An arc-quenching plastic sleeve, 12.6 mm across and 50 mm long, extends the copper contact of a loadbreak connector, and this part ties the two together. From the copper's end face, a hole 6.5 mm across runs 20.5 mm into the metal, with a 2.5 mm cross pin at 13.5 mm and room for glue; the other way, the sleeve is moulded straight on to the part and must not slide off it. It has to insulate, since an arc burns beside the sleeve, and must bear side knocks as the contact enters its bushing. The plant needs 100,000 a year.

A metal core would carry the live end forward into the arc's path, and an unfilled plastic one would bend and soften as the sleeve is moulded. Pultruded glass-epoxy insulates, and its fibres run along the piece, where bending needs them.

It is a plain 6.35 mm rod, sawn to 66 mm and drilled twice. Of that, 20 mm goes into the copper, with 0.075 mm all round for glue, and 46 mm goes into the sleeve, which still closes over the end by 4 mm.

The 2.5 mm hole for the cross pin lies 13.5 mm inside the copper and leaves 1.9 mm of rod on each side. A 3 mm hole 20 mm out lets the plastic flow through, so the sleeve is keyed and does not rely on sticking to the glass.

CAD program (CadQuery, mm):

```python
"""Follower core."""

import cadquery as cq

CORE_D = 6.35
CORE_SEAT = 20
CORE_OUT = 46
PIN_D = 2.5
PIN_BACK = 13.5
KEY_D, KEY_AT = 3, 20


core = (
    cq.Workplane("YZ", origin=(-CORE_OUT, 0, 0))
    .circle(CORE_D / 2)
    .extrude(CORE_OUT + CORE_SEAT)
    .copyWorkplane(cq.Workplane("XY", origin=(0, 0, CORE_D)))
    .pushPoints([(PIN_BACK, 0)])
    .hole(PIN_D)
    .copyWorkplane(cq.Workplane("XY", origin=(0, 0, CORE_D)))
    .pushPoints([(-KEY_AT, 0)])
    .hole(KEY_D)
)

result = core
```
